This plate holds the six lower ball joints of a hexapod on its stone base. Their relative positions set the machine's accuracy. 40 a year, dry laboratory.

Datum: the plate's centre, on the stone's surface.
- Joints: at 62.5 mm radius, 12 degrees to each side of 0, 120 and 240 degrees. Each housing is 20 mm across, with a pilot 9.98 mm across and 3 long below it. Three M2 threads lie 7.5 mm from its centre, at 60, 180 and 300 degrees from the outward direction, and take M2 × 10 screws from below. A 2 × 5 mm dowel, 7.5 mm outward, enters a hole in the housing.
- Stone: three M5 screws come up at 38.5 mm radius, at 60, 180 and 300 degrees, and reach 8 mm above the surface.
- Twelve cables, up to 4 mm thick, run over the plate and down a well whose rounded mouth is 56 mm across.

A joint carries 5 N in work, and about 70 N if someone shoves the platform.

All six joint seats have to come from one clamping, so outline, seats, pilot bores and dowel holes are milled from above in one set-up. The underside is then faced and counterbored for the M2 heads. The material is 6061, anodised red with the seats masked.

The M5 screws reach 8 mm up, so the plate is 8 mm thick and uses all of that as thread. Each housing stands in a seat 20.5 mm across and 1.5 deep. It is located only by its pilot, in a 10 mm H7 bore, and by the dowel, which stops it turning. Under the bore 3.2 mm of plate remains.

The joints need metal in three places only, so the outline has three lobes out to 75 mm and draws in to 47.5 mm between them, where the M5 screws sit. The middle opening is 60 mm, clear of the well's mouth. Its upper edge has a 5 mm radius, because the cables bend over it.

CAD program (CadQuery, mm):

```python
"""Base plate."""

import math
import cadquery as cq

CLEAR = {2: 2.2, 3: 3.4, 5: 5.5, 8: 9}
CBORE = {2: (4, 2.2), 5: (9.5, 5.4)}
EDGE, LEAD_IN = 0.3, 0.5  # broken edges; chamfers where pieces enter each other
FOOT_ANGLES = (60, 180, 300)
LOBES = (0, 120, 240)
BASE_R, BASE_T, BASE_CORNER = 75, 8, 9
BASE_WAIST, BASE_WAIST_R = 47.5, 180
BASE_OPENING, BASE_OPENING_ROUND, BASE_SCREW_R = 60, 5, 38.5  # cable way, the radius of its edge, and M5 screws
BASE_JOINT_R, BASE_JOINT_SPREAD = 62.5, 12
BASE_SEAT_D, BASE_SEAT_DEPTH = 20.5, 1.5
PILOT_DEPTH = 3.3
JOINT_SEAT_D = 10  # H7 bore for the pilot
JOINT_SCREW_R = 7.5
DOWEL_D = 2
DOWEL_DEPTH = 3.5
DOWEL_CORE_D, DOWEL_CORE_DEPTH = 1.8, 4.2  # drilled before reaming; the step stops the dowel
SIDES = (-1, 1)


def polar(radius, angle, z=0):
    return cq.Vector(radius * math.cos(math.radians(angle)), radius * math.sin(math.radians(angle)), z)


LEGS = [lobe + side * BASE_JOINT_SPREAD for lobe in LOBES for side in SIDES]
BASE_JOINTS = [polar(BASE_JOINT_R, leg) for leg in LEGS]
JOINT_TAPPED = [polar(BASE_JOINT_R, leg) + polar(JOINT_SCREW_R, leg + a) for leg in LEGS for a in (60, 180, 300)]
BASE_DOWELS = [polar(BASE_JOINT_R + JOINT_SCREW_R, leg) for leg in LEGS]
BASE_SCREWS = [polar(BASE_SCREW_R, a) for a in FOOT_ANGLES]

# half the angle of a lobe, up to where the waist meets the outer circle
waist_centre = BASE_WAIST + BASE_WAIST_R
corner_x = (waist_centre**2 + BASE_R**2 - BASE_WAIST_R**2) / (2 * waist_centre)
half_lobe = 60 - math.degrees(math.acos(corner_x / BASE_R))

start = polar(BASE_R, -half_lobe)
outline = cq.Workplane("XY").moveTo(start.x, start.y)
for lobe in LOBES:
    outline = outline.threePointArc(polar(BASE_R, lobe), polar(BASE_R, lobe + half_lobe))
    outline = outline.threePointArc(polar(BASE_WAIST, lobe + 60), polar(BASE_R, lobe + 120 - half_lobe))

plate = outline.close().extrude(BASE_T).edges("|Z").fillet(BASE_CORNER)
plate = plate.faces(">Z").edges().chamfer(EDGE)
plate = plate.copyWorkplane(cq.Workplane("XY")).circle(BASE_OPENING / 2).cutThruAll()
plate = (
    plate.faces(">Z")
    .edges(cq.selectors.NearestToPointSelector((0, 0, BASE_T)))
    .fillet(BASE_OPENING_ROUND)
)

# seat, lead-in and pilot bore of a joint
seat_z = BASE_T - BASE_SEAT_DEPTH
socket = (
    cq.Workplane("XZ")
    .polyline(
        [
            (0, BASE_T),
            (BASE_SEAT_D / 2, BASE_T),
            (BASE_SEAT_D / 2, seat_z),
            (JOINT_SEAT_D / 2 + LEAD_IN, seat_z),
            (JOINT_SEAT_D / 2, seat_z - LEAD_IN),
            (JOINT_SEAT_D / 2, seat_z - PILOT_DEPTH),
            (0, seat_z - PILOT_DEPTH),
        ]
    )
    .close()
    .revolve(360, (0, 0), (0, 1))
)
for joint in BASE_JOINTS:
    plate = plate.cut(socket.translate(joint))

seats = cq.Workplane("XY", origin=(0, 0, seat_z))
plate = plate.copyWorkplane(seats).pushPoints(BASE_DOWELS).circle(DOWEL_D / 2).cutBlind(-DOWEL_DEPTH)
plate = plate.copyWorkplane(seats).pushPoints(BASE_DOWELS).circle(DOWEL_CORE_D / 2).cutBlind(-DOWEL_CORE_DEPTH)

# joint screws, counterbored from below
bottom = cq.Workplane("XY")
plate = plate.copyWorkplane(bottom).pushPoints(JOINT_TAPPED).circle(CLEAR[2] / 2).cutThruAll()
plate = plate.copyWorkplane(bottom).pushPoints(JOINT_TAPPED).circle(CBORE[2][0] / 2).cutBlind(CBORE[2][1])
plate = plate.copyWorkplane(bottom).pushPoints(BASE_SCREWS).circle(5 / 2).cutThruAll()  # M5

result = plate
```
